A small turret under a toy holds the drive wheels and can turn endlessly; this part closes it from below and keeps the axle in. Take the turret's axis and the floor as datum. The turret is a cup, 32.35 mm inside at its mouth, z = 3.2. Two bosses for 2.2 mm tapping screws end at z = 5.4, at x = ±11. The 2 mm axle lies along y at z = 7, under bearing halves at y = ±(12.1 to 13.7). The wheels are 14 mm across, at y = ±(7.6 to 11.6). A crown gear 11.1 mm across lies between y = -4.75 and -2.35. The toy's floor plate is at z = 6.5, with a 38.5 mm hole round the cup that fingers and fluff should not reach. Ahead of x = -11 all that is left of the plate is a round rim, 41.5 mm across outside. On both sides of the cup, from x = -9.5 to 9, hollows that are open below take the plate's place, outside a rim 42 mm across. The part bears the axle's weight when the toy is lifted. Yearly need: 200,000.

There is little height, so the cover is a 1.3 mm disc with its underside 1.9 mm above the floor. Three slots let the wheels and the crown through; the wheels have about 0.7 mm ahead and behind at the disc's top.

A skirt 42 mm across outside and 39.2 mm inside rises to z = 5.8. It leaves 0.7 mm to the floor plate, so the turret turns freely, and it hides the 38.5 mm hole all round, because it runs under the rim too. A skirt 49 mm across would hide the hole only under the plate. Ahead of x = -11 it would be 46.2 mm across inside and the rim 41.5 mm outside, and fluff could fall through the 2.3 mm between them; at the hollows beside the cup, 2 mm would lie open.

A tapered ring, 32.2 mm across, centres the cover in the cup. Two blocks rise to the axle and carry the lower halves of its bearings. The axle is simply laid in and then closed. Driving loads go up into the cup, so ABS is good enough here. The screw heads sink into bosses and sit on 1.3 mm of material.

It is moulded in one piece, with all slots and sockets in the direction of draw, so the mould needs no side cores. The centring ring is left out over a width of 8 mm at each screw boss, and its ends stand 1.4 mm off the boss. An unbroken ring would pass the boss at only 0.1 mm, and mould steel that thin would break.

The part in OpenSCAD (millimetres).

```openscad
// Turret cover.

$fn = 180;
eps = 0.01;

DRAFT = 0.7;
GAP = 0.1;  // how far the axle blocks reach out past the cup's bearing halves
GEAR_BORE = 2.15;
CLEAR = 2.4;
SOCKET = 5.2;  // room for a screw's head and the driver
FLOOR_Z = [6.5, 8];
MODULE = 0.5;
SHIFT = 0.4;
SPREAD = 0.05;
PINION = 10;
PINION_R = MODULE * (PINION / 2 + SHIFT) + SPREAD;  // a pinion's axis above a crown's pitch plane

DRIVE_WHEEL_D = 14;
DRIVE_WHEEL_Y = [7.6, 11.6];
TURRET_D = 35;
TURRET_Z = [3.2, 16.3];
TURRET_WALL = 1.3;
SKIRT_D = 42;  // the skirt runs under the rim round the floor's hole
TURRET_SCREW_X = 11;
TURRET_SCREW_Z = 5.4;
SADDLE_Y = [12.1, 13.7];

z1 = TURRET_Z[0];
axle = DRIVE_WHEEL_D / 2;
z0 = z1 - 1.3;
y0 = DRIVE_WHEEL_Y[0];
y1 = DRIVE_WHEEL_Y[1];
bore = TURRET_D - 2 * TURRET_WALL - 0.2;

module block(xs, ys, start, end) {
    translate([xs[0], ys[0], start])
        cube([xs[1] - xs[0], ys[1] - ys[0], end - start]);
}

// A block that narrows toward its top.
module drafted_block(xs, ys, start, end, draft) {
    size = [xs[1] - xs[0], ys[1] - ys[0]];
    by = (end - start) * tan(draft);
    translate([(xs[0] + xs[1]) / 2, (ys[0] + ys[1]) / 2, start])
        linear_extrude(end - start, scale = [1 - 2 * by / size[0], 1 - 2 * by / size[1]])
            square(size, center = true);
}

module twins() {
    children();
    mirror([0, 1, 0]) children();
}

module at_screws() {
    for (side = [1, -1])
        translate([side * TURRET_SCREW_X, 0, 0]) children();
}

module plate() {
    height = FLOOR_Z[0] - 0.7 - z0;
    depth = FLOOR_Z[0] - z1;
    inner = (SKIRT_D - 2.8) / 2;
    difference() {
        translate([0, 0, z0])
            cylinder(h = height, r1 = SKIRT_D / 2, r2 = SKIRT_D / 2 - height * tan(2 * DRAFT));
        translate([0, 0, z1])
            cylinder(h = depth, r1 = inner - depth * tan(DRAFT), r2 = inner);
    }
}

// its pilot in the cup
module pilot() {
    difference() {
        translate([0, 0, z1 - eps])
            cylinder(h = 1.2 + eps, r1 = bore / 2, r2 = bore / 2 - 1.2 * tan(10));
        translate([0, 0, z1 - 1])
            cylinder(h = 3, d = bore - 2.4);
        // the pilot stops short of the screw bosses, for sound mould steel between them
        block([-17, 17], [-4, 4], z1 - 1, z1 + 2);
    }
}

difference() {
    union() {
        plate();
        pilot();
        twins()
            drafted_block([-3, 3], [SADDLE_Y[0] + 0.3, SADDLE_Y[1] + GAP], z1 - eps, axle - 0.05, DRAFT);
        at_screws()
            translate([0, 0, z1 - eps])
                cylinder(h = TURRET_SCREW_Z - z1 + eps, d = SOCKET + 2.4);
    }

    // screws
    at_screws() {
        cylinder(h = TURRET_SCREW_Z - 1.3, d = SOCKET);
        cylinder(h = 9, d = CLEAR);
    }

    // axle
    translate([0, 0, axle])
        rotate([90, 0, 0])
            cylinder(h = 30, d = GEAR_BORE, center = true);

    // drive wheels and pinion
    twins()
        block([-6.6, 6.6], [y0 - 0.4, y1 + 0.4], 0, z1 + 0.1);
    block([-4.6, 4.6], [-PINION_R - 2.6, -PINION_R + 1], 0, z1 + 0.1);
}
```
